Background: the upper member of a diamond-shaped mountain bike frame, between head tube and seat tube. The rider stands astride it.

Measure along its centre line from the head tube's axis.

- At 0: head tube, 33.7 mm in diameter, 68.9 degrees between the axes.
- At 570: seat tube, 28 mm, 69.9 degrees. Both these neighbours have a 4 mm vent that opens into this tube.
- On top, at 150, 296.5 and 443: cable loops with flat feet 2.4 mm wide.
- Beside the seat tube end: the upper tips of two 14 mm seatstays.
- Loading: about 140 N m of bending at the head end, followed by half of that reversed, for 50,000 cycles.
- Rain, mud and salt outside.
- The works buys plain metric tube only, and makes 10,000 frames a year with one tube each.

With only plain tube to hand, the wall that the head joint needs has to run the whole length. At 25 x 1.5 the section modulus is 614 mm³, so 140 N m gives 228 MPa, and the swing is 342 MPa. A dressed weld (class 112) then lasts 2,000,000 x (112/342)³ = 70,000 cycles. A 1.0 mm wall would save a third of the mass but reach only about 25,000.

I use 42CrMo4, welded with preheat, so that one overload doesn't bend the tube.

The shape is a sawn length with a cope at each end: a 34 mm cutter for the head tube and a 28 mm one for the seat tube, each tilted to its own angle. There are no holes in it. The loops are brazed on the surface, and the hollow can breathe through the neighbouring tubes. It is painted with the frame.

CAD program (CadQuery, mm):

```python
"""Top tube."""

from math import atan2, ceil, cos, degrees, radians, sin
import cadquery as cq

HEAD_ANGLE = 70.5
SEAT_ANGLE = 71.5
FRONT_CENTRE, FRONT_AXLE_Z, FORK_LENGTH, FORK_OFFSET = 615, 12, 393.5, 36.5
HEAD_D = 33.7
TOP_D, TOP_WALL, TOP_ON_HEAD, TOP_ON_SEAT = 25, 1.5, 80, 464
SEAT_D = 28
RING_D = 45


def toward(angle):
    """Unit vector in the frame's plane, so many degrees up from +x."""
    return cq.Vector(cos(radians(angle)), 0, sin(radians(angle)))


def line(a, b):
    """Length and slope of a line in the frame's plane."""
    return (b - a).Length, degrees(atan2((b - a).z, (b - a).x))


CRANK, FRONT_AXLE = cq.Vector(0, 0, RING_D / 2), cq.Vector(-FRONT_CENTRE, 0, FRONT_AXLE_Z)
HEAD_FOOT = FRONT_AXLE + toward(HEAD_ANGLE) * FORK_LENGTH + toward(HEAD_ANGLE - 90) * FORK_OFFSET
TOP_L, TOP_SLOPE = line(HEAD_FOOT + toward(HEAD_ANGLE) * TOP_ON_HEAD, CRANK + toward(SEAT_ANGLE) * TOP_ON_SEAT)


def drill(part, holes):
    """Cuts holes (mouth, direction, diameter, depth) in the part."""
    for mouth, way, d, depth in holes:
        plane = cq.Plane(origin=mouth, xDir=(0, 1, 0), normal=way)
        part = part.cut(cq.Workplane(plane).circle(d / 2).extrude(depth))
    return part


def cope(centre, axis, d):
    """The hole-saw cut that fits a tube's end to another tube."""
    return cq.Vector(centre) - axis * 25, axis, ceil(2 * d) / 2, 50


def tube(d, wall, start, end, holes):
    part = (
        cq.Workplane("YZ", origin=(start, 0, 0))
        .circle(d / 2)
        .circle(d / 2 - wall)
        .extrude(end - start)
    )
    return drill(part, holes)


TOP_TUBE = TOP_D, TOP_WALL, 8, TOP_L - 3, [cope((0, 0, 0), toward(HEAD_ANGLE - TOP_SLOPE), HEAD_D), cope((TOP_L, 0, 0), toward(SEAT_ANGLE - TOP_SLOPE), SEAT_D)]

result = tube(*TOP_TUBE)
```
